We need 480 of these a year, four to a quadcopter. Each ties one arm's socket tube to the centre frame.

The tube is 46.4 mm outside and runs horizontally outward. Take as datum the point on its axis 124 mm from the aircraft's centre. The tube's inner end is 12 mm inboard of the datum. At the datum it has a 3.02 mm radial hole, level with the axis, on the left looking outward; this fixes its angle.

Horizontal frame plates lie 25 mm above and 25 mm below the axis. Each has two 4.5 mm holes, 23 mm either side of the datum. The lower plate's rim is 142 mm from the aircraft's centre.

The rotor lifts 59 N, 476 mm outboard of the datum. The place is dry, but shaken at 42 to 61 Hz.

The lift makes 59 x 476 = 28.1 N m here, which the plates return as about 560 N each, 50 mm apart. A block filling that gap, with the tube bonded through it, is the direct path.

I mill it from 6061-T6, 54 wide, 50 high and 20 long. The 46.55 bore leaves 0.075 mm all round for adhesive. Over 20 mm of length the moment presses the bond with at most 6 x 28,100 / (46.4 x 20²) = 9 MPa.

The bore leaves only 1.7 mm of metal above and below, so the threads go into the corners, where the block is thick. Four blind M4 threads, 9 deep, sit 23 mm off centre, and even their drilled ends stay about 2 mm clear of the bore. A 2.98 hole in the side takes a pressed 3 mm dowel that enters the tube's hole and sets its angle. The bore's mouth is chamfered so the tube enters without scraping off the adhesive.

CAD program (build123d, mm):

```python
"""Root block. The origin is on the tube's axis at the block's inboard face, 10 mm inboard of the datum; z points outward, y up, and x to the left looking outward."""

from functools import cache
from build123d import *

PITCH = {3: 0.5, 4: 0.7}
RUN_OUT = 3  # pitches of drilled hole under a blind thread
EDGE = 0.5  # lead-in chamfer
PIN_FIT = 0.02  # interference
PIN_D = 3
PIN_HOLE = PIN_D - PIN_FIT
BLOCK_L = 20
BLOCK_W = 54
BLOCK_H = 50
BLOCK_BORE, BLOCK_SCREW_Y, BLOCK_THREAD, BLOCK_CORNER = 46.55, 23, 9, 2
HIGH = (Align.CENTER, Align.CENTER, Align.MAX)
SIDES = (-1, 1)


@cache
def tapped(size, depth):
    """What a blind thread takes away, downward from z = 0."""
    with BuildPart() as cutter:
        Cylinder(size / 2, depth, align=HIGH)
        Cylinder((size - PITCH[size]) / 2, depth + RUN_OUT * PITCH[size], align=HIGH)
    return cutter.part


BLOCK_THREADS = [Plane((y, s * BLOCK_H / 2, BLOCK_L / 2), z_dir=(0, s, 0)) for s in SIDES for y in (-BLOCK_SCREW_Y, BLOCK_SCREW_Y)]


@cache
def make_root_block():
    with BuildPart() as block:
        with BuildSketch():
            RectangleRounded(BLOCK_W, BLOCK_H, BLOCK_CORNER)
            Circle(BLOCK_BORE / 2, mode=Mode.SUBTRACT)
        extrude(amount=BLOCK_L)
        chamfer(block.faces().sort_by(Axis.Z)[-1].inner_wires()[0].edges(), EDGE)
        with Locations(*BLOCK_THREADS):
            add(tapped(4, BLOCK_THREAD), mode=Mode.SUBTRACT)
        with Locations(Plane.YZ.offset(BLOCK_W / 2) * Pos(0, BLOCK_L / 2)):
            Cylinder(PIN_HOLE / 2, BLOCK_W / 2, align=HIGH, mode=Mode.SUBTRACT)
    return block.part


result = make_root_block()
```
